On each side of a worn lifting frame, a 38 mm webbing strap keeps the shoulder drive from tipping forward, and this part joins that strap to the drive. Measured from the shoulder axis along the strap's line, the drive offers a flat face with two M4 screws at 35 mm, 12 mm either side of the line, and the strap is held at 70 mm under a clamp plate by three M3 screws at 14 mm pitch, which must find their threads in this part. The strap pulls with up to 165 N, as much as 50° out of the face's plane, in dust, sweat and splashes; left and right together make 400 a year.

A flat plate can do all of this, so I cut it by laser from 4 mm 6061-T6, which stands sweat without a coating. The thickness gives the M3 clamp screws eight turns of thread, so no nuts are needed behind the strap.

The plate is 47 mm long, from 29 to 76 mm off the axis, and 38 mm wide to match the webbing. Two windows, each 26 mm long across the plate, lighten it and leave 6 mm of metal on either side.

The larger window is the weak section. At 50° the strap lifts with 165 × sin 50° = 126 N at the outer edge, 31 mm away. Two 6 mm bars, 4 mm thick and each rounded by 1 mm along one edge, have 31 mm³, so the stress is 126 MPa, about half of yield.

The plate is symmetrical about the strap's line, so one part serves both sides. After the laser, the three threads are tapped, and the outline is rounded to a radius of 1 mm on the strap's side. When the arm swings outward, the loaded strap bends over the plate's end at 76 mm by up to 50°, and the laser's sharp edge could cut it through. The strap is as wide as the plate, so the rounding follows the corners too. The plate would also fit the wrong way up, so whoever mounts it must see that the rounded side faces the strap.

CAD program (build123d, mm):

```python
"""Strap anchor. X runs from the shoulder axis along the strap's line; the drive's flat face is at Z = -17, and the strap lies on the other side, at Z = -21."""

from build123d import *

CUT = Mode.SUBTRACT
CLEAR = {2: 2.4, 3: 3.4, 4: 4.5, 5: 5.5}
INNER_H = 17
ANCHOR_X, ANCHOR_W, ANCHOR_T, ANCHOR_SLOT = (29, 76), 38, 4, (62, 6, 26)
ANCHOR_SCREWS = [(35, -12), (35, 12)]
ANCHOR_ROW_X = 70
ANCHOR_CLAMP_SCREWS = [(ANCHOR_ROW_X, y) for y in (-14, 0, 14)]


def rod(d, z0, z1, at=((0, 0),), on=Plane.XY, mode=Mode.ADD):
    with Locations(*[on.location * Pos(x, y, (z0 + z1) / 2) for x, y in at]):
        Cylinder(d / 2, abs(z1 - z0), mode=mode)


def bore(d, z0, z1, at=((0, 0),), on=Plane.XY):
    rod(d, z0, z1, at, on, CUT)


def raise_(sketch, z0, z1, on=Plane.XY, mode=Mode.ADD):
    extrude(sketch.moved(on.offset(z0).location), amount=z1 - z0, dir=on.z_dir, mode=mode)


def oblong(width, height, radius, at=((0, 0),)):
    with BuildSketch() as sketch:
        with Locations(*at):
            if 2 * radius < min(width, height):
                RectangleRounded(width, height, radius)
            else:
                SlotOverall(max(width, height), min(width, height), rotation=90 * (height > width))
    return sketch.sketch


def anchor_slot(z0, z1):
    x, width, length = ANCHOR_SLOT
    raise_(oblong(width, length, 2.2, [(x, 0)]), z0, z1, mode=CUT)


near, far = ANCHOR_X
low, top = -INNER_H - ANCHOR_T, -INNER_H
with BuildPart() as anchor:
    raise_(oblong(far - near, ANCHOR_W, 4, [((near + far) / 2, 0)]), low, top)
    fillet(anchor.faces().sort_by(Axis.Z)[0].edges(), 1)  # the loaded strap bends over the far end
    anchor_slot(low, top)
    raise_(oblong(12, 26, 3, [(48, 0)]), low, top, mode=CUT)
    bore(CLEAR[4], low, top, ANCHOR_SCREWS)
    bore(3, low, top, ANCHOR_CLAMP_SCREWS)

result = anchor.part
```
